At up to 3,000 rpm this hub passes a motor's torque, 8 N m at worst, to a reducer's sun pinion, and must grip the plain 19 mm motor shaft without play while keeping the gear grease in. In mm from its motor end: the shaft reaches 35.5; a clamp ring with a 23 mm bore sits from 3 to 16 and must not slide off; a 30 × 47 × 7 lip seal runs from 17.75; a 30 × 47 × 9 bearing sits from 27 and holds the hub against 386 N either way; the pinion's shank, 10.03 mm thick, is pressed in from 36.6 to 44.1, with a 13 × 0.6 head on the motor's side. From 42.5 to 45.1 the hub may enter a turning bore of 24 mm. 1,500 a year.

I make the motor end a collet: a 1.5 mm slit right across gives two jaws, each with a 2 mm wall that the clamp ring can close on the shaft. The slit is 15.5 mm deep and stops 0.5 mm before the seal's land, so no grease can reach it. A circlip groove keeps the ring on.

The 30 mm land is hardened for the lip and starts with a long ramp, 1.4 × 2.5 mm, that leads the seal on. A collar of 33 mm stops the bearing's inner ring on one side. On the other, a snap-ring groove leaves room for a picked shim, which takes out the float.

The floor's 10 mm hole grips the pinion over 7.5 mm. Round it the nose narrows to 22 mm, 1 mm clear of the turning bore.

Tempered 42CrMo4 suits this: springy enough for the jaws, and it can be hardened on the land alone. It is turned, slit, then ground inside and outside.

The model, in FreeCAD:

```python
"""Input hub: z = 0 is its motor end. Stations (..._AT) count from the motor's face, 4.5 mm before that."""

import math
import FreeCAD as App
import Part
from FreeCAD import Vector

BREAK = 0.3  # lead-in on the bearing's journal and in the pinion's hole
SLIP = 0.02  # h7 or g6 in H7
SEAT = 0.01  # k5 in a bearing's bore
MOTOR_FIT = 0.01  # G7 round the motor's pilot and shaft
CHAMFER = 0.5
LIP_RAMP = (1.4, 2.5)  # DIN 3760, for a shaft of 30
GAP = 0.5  # where two pieces must not touch
INPUT_BEARING = (30, 47, 9)  # 6906 of normal clearance, most of which its journal takes up; shimmed tight on both rings, so that it takes the sun's thrust either way
INPUT_SEAL = (30, 47, 7)  # DIN 3760 AS
CLAMP_GROOVE_D, CLAMP_GROOVE_WIDTH = 22, 1.3  # DIN 471, 23
SNAP_GROOVE_D = 29
SNAP_GROOVE_WIDTH = 1.6
SNAP_THICK = 1.5
SHIM_THICK = 0.5  # each is picked to drive its retaining rings against the far walls of their grooves
RECESS_DEPTH = 4.5
MOTOR_SHAFT_D, MOTOR_SHAFT_LENGTH = 19, 40
COLLET_BORE = MOTOR_SHAFT_D + MOTOR_FIT
COLLET_D, COLLAR_D, COLLAR_WIDTH, NOSE_D, GROOVE_EDGE = 23, 33, 1.5, 22, 1.5
SLIT = 1.5
CLAMP_WIDTH = 13
SHANK_D = 10
SHANK_LENGTH = 7.5
SUN_HEAD = 0.6
HUB_AT = RECESS_DEPTH
CLAMP_AT = 7.5
INPUT_BEARING_AT = 31.5
CLAMP_GROOVE_AT = CLAMP_AT - CLAMP_GROOVE_WIDTH
LAND_AT = CLAMP_AT + CLAMP_WIDTH
COLLAR_AT = INPUT_BEARING_AT - COLLAR_WIDTH
INNER_CIRCLIP_AT = INPUT_BEARING_AT + INPUT_BEARING[2]
SNAP_RING_AT = INNER_CIRCLIP_AT + SHIM_THICK
SNAP_GROOVE_AT = SNAP_RING_AT + SNAP_THICK - SNAP_GROOVE_WIDTH
NOSE_AT = SNAP_RING_AT + SNAP_THICK + GROOVE_EDGE
SUN_HEAD_AT = MOTOR_SHAFT_LENGTH + GAP
SHANK_AT = SUN_HEAD_AT + SUN_HEAD
NECK_AT = SHANK_AT + SHANK_LENGTH


def contour(datum, *corners):
    """A turned contour as (diameter, z), with z from the station datum.

    A corner is (diameter, station), or (diameter, station, chamfer); a chamfer may be (radial, axial).
    The first and the last point say only where the end faces run.
    """
    points = []
    for before, (d, z, *cut), after in zip(corners, corners[1:], corners[2:]):
        if not cut:
            points.append((d, z - datum))
            continue
        radial, axial = cut[0] if isinstance(cut[0], tuple) else cut * 2
        for other_d, other_z, *_ in (before, after):
            if other_z == z:
                points.append((d + math.copysign(2 * radial, other_d - d), z - datum))
            else:
                points.append((d, z - datum + math.copysign(axial, other_z - z)))
    return points


def half_section(outside, bore):
    """The face between two contours, to revolve about Z."""
    points = [Vector(d / 2, 0, z) for d, z in outside + bore[::-1]]
    return Part.Face(Part.makePolygon(points + points[:1]))


def band(bore, outside, start, width):
    """The section of a groove."""
    return half_section([(outside, start), (outside, start + width)], [(bore, start), (bore, start + width)])


def revolve(section):
    """A full turn of a section about Z."""
    return section.revolve(Vector(0, 0, 0), Vector(0, 0, 1), 360)


SLIT_DEPTH = LAND_AT - GAP - HUB_AT
HUB_OUTSIDE = contour(
    HUB_AT,
    (0, HUB_AT),
    (COLLET_D - SLIP, HUB_AT, CHAMFER),
    (COLLET_D - SLIP, LAND_AT),
    (INPUT_SEAL[0], LAND_AT, LIP_RAMP),
    (INPUT_SEAL[0], COLLAR_AT),
    (COLLAR_D, COLLAR_AT),
    (COLLAR_D, INPUT_BEARING_AT),
    (INPUT_BEARING[0] + SEAT, INPUT_BEARING_AT),
    (INPUT_BEARING[0] + SEAT, NOSE_AT, BREAK),
    (NOSE_D, NOSE_AT),
    (NOSE_D, NECK_AT, CHAMFER),
    (0, NECK_AT),
)
HUB_BORE = contour(
    HUB_AT,
    (COLLAR_D, HUB_AT),
    (COLLET_BORE, HUB_AT, CHAMFER),
    (COLLET_BORE, SHANK_AT),
    (SHANK_D, SHANK_AT, BREAK),
    (SHANK_D, NECK_AT),
    (COLLAR_D, NECK_AT),
)

hub = revolve(half_section(HUB_OUTSIDE, HUB_BORE))
hub = hub.cut(revolve(band(SNAP_GROOVE_D, COLLAR_D, SNAP_GROOVE_AT - HUB_AT, SNAP_GROOVE_WIDTH)))
# A circlip keeps the slack clamp ring on the collet
hub = hub.cut(revolve(band(CLAMP_GROOVE_D, COLLAR_D, CLAMP_GROOVE_AT - HUB_AT, CLAMP_GROOVE_WIDTH)))
# The slit makes two jaws of the collet, and ends short of the seal's land
hub = hub.cut(Part.makeBox(COLLAR_D, SLIT, SLIT_DEPTH, Vector(-COLLAR_D / 2, -SLIT / 2, 0)))

result = hub
Part.show(result)
```
